A toy quadcopter of 141 g stands and lands on two of these, one on each side of its belly.

- Datum: belly face z 0, ground z -40; x outward from the line of sockets; y from the middle of that line.
- Belly: two round sockets, Ø3.4 and 4.7 deep, at y ±14; pilots for 1.4 x 6 screws at y ±18.8, driven from below.
- Centre of mass: 23 mm inboard, about 15 mm above the belly, 8 mm toward the rear. The craft must not tip on a 15° slope.
- The belly's door, hinged 6.6 mm inboard at z 2.1, swings open 106° and comes to rest on one skid.
- Hard landings, often on one side first; floors, grass and stone.
- 200,000 a year.

Landing knocks come from below and from the side, so I want a frame that gives. Polypropylene bends and recovers.

Two struts of about 4 mm run from the sockets to an arch, and a lower hump joins the two toes near the ground. The frame leans outward by 28.5°, which lets the toes touch the ground 21 mm outboard of the sockets: the stance gets wider and the struts can flex. Each toe is a rounded bar of 5.6 mm that reaches y ±33 before its round end. Toward the rear that is 25 mm past the centre of mass, which lies 55 mm up, so the craft tips near 24°.

A 3.2 mm peg in each socket takes the side load. A 1.5 mm tab beside it takes the screw, which keeps the peg in. The screw also feels each landing: the ground pushes 21 mm outboard of the sockets and the collar bears only 2.8 mm outboard, so each newton on the toes can pull with (21 - 2.8) / 2.8 = 6.5 N on the two screws together, until the pegs jam in their sockets and share it. How hard a landing the tabs stand is still to be tried.

All bars are round or oval about the leaning middle plane, so the mould parts there and opens along x. At the upright pegs, collars and tabs the parting steps to their own middle, x 0, because the leaning plane passes 3.4 mm inboard of the middle of a peg's tip. Only the two screw holes need slides.

CAD program (build123d, mm):

```python
"""Skid. Here z = 0 is the ground, with the belly at 40, and x runs outward from the craft's middle, with the sockets at 23."""

import math
from build123d import *

BELLY_Z = 40
CLEAR_D = 1.6
SKID_X = 23
SKID_LEAN = 28.5
SKID_PEG_Y = 14
SKID_TOE_D, SKID_TOE = 5.6, (19, 33)
SKID_ARCH, SKID_HUMP = (30.5, 18, 3.6), (20, 8.5, 3)  # half span, height, diameter
SKID_STRUT, SKID_KNEE = (4.2, 4), ((17.5, 24), (20, 12.4))
SKID_PEG_D, SKID_PEG_L, SKID_COLLAR_D, SKID_COLLAR_H = 3.2, 4.5, 5.6, 3.6
SKID_TAB_Y, SKID_TAB_W, SKID_TAB_T = 18.8, 4.4, 1.5


def tan(degrees):
    return math.tan(math.radians(degrees))


def pin(d, z0, z1, at=(0, 0), draft=0.0):
    """A round of diameter d at z0 that runs to z1, and grows on its way by the draft."""
    base = Plane((*at, z0), z_dir=(0, 0, z1 - z0))
    return Solid.make_cone(d / 2, d / 2 + abs(z1 - z0) * tan(draft), abs(z1 - z0), base) if draft else Solid.make_cylinder(d / 2, abs(z1 - z0), base)


def skid_x(z):
    """The middle of the skid's leaning frame at that height."""
    return SKID_X + (BELLY_Z - SKID_COLLAR_H / 2 - z) * tan(SKID_LEAN)


toe_z, top = SKID_TOE_D / 2, BELLY_Z - SKID_COLLAR_H / 2
with BuildPart() as upright:
    bars = [(((-half, toe_z), (0, height), (half, toe_z)), d, d) for half, height, d in (SKID_ARCH, SKID_HUMP)]
    bars += [([(side * y, z) for y, z in ((SKID_PEG_Y, top), *SKID_KNEE)], *SKID_STRUT) for side in (1, -1)]
    for points, thick, wide in bars:
        path = Edge.make_three_point_arc(*((0, y, z) for y, z in points))
        with BuildSketch(Plane(path @ 0, x_dir=(1, 0, 0), z_dir=path % 0)):
            Ellipse(thick / 2, wide / 2)
        sweep(path=path)
    with BuildSketch(Plane.XY.offset(toe_z)):
        with Locations((0, sum(SKID_TOE) / 2), (0, -sum(SKID_TOE) / 2)):
            SlotCenterToCenter(SKID_TOE[1] - SKID_TOE[0], SKID_TOE_D, rotation=90)
        split(bisect_by=Plane.YZ)
    revolve(axis=Axis((0, 0, toe_z), (0, 1, 0)))
lean = Matrix([[1, 0, -tan(SKID_LEAN), skid_x(0)], [0, 1, 0, 0], [0, 0, 1, 0], [0, 0, 0, 1]])
with BuildPart() as part:
    add(upright.part.transform_geometry(lean))
    for side in (1, -1):  # a peg, and a tab that is screwed on from below
        peg, screw = (SKID_X, side * SKID_PEG_Y), (SKID_X, side * SKID_TAB_Y)
        add([pin(SKID_COLLAR_D, BELLY_Z - SKID_COLLAR_H, BELLY_Z, peg), pin(SKID_PEG_D, BELLY_Z, BELLY_Z + SKID_PEG_L - 0.3, peg),
             pin(SKID_PEG_D, BELLY_Z + SKID_PEG_L - 0.3, BELLY_Z + SKID_PEG_L, peg, -45)])
        with BuildSketch(Plane.XY.offset(BELLY_Z)):
            SlotCenterPoint((SKID_X, side * (SKID_PEG_Y + SKID_TAB_Y) / 2), screw, SKID_TAB_W)
            with Locations(screw):
                Circle(CLEAR_D / 2, mode=Mode.SUBTRACT)
        extrude(amount=-SKID_TAB_T)

result = part.part
```
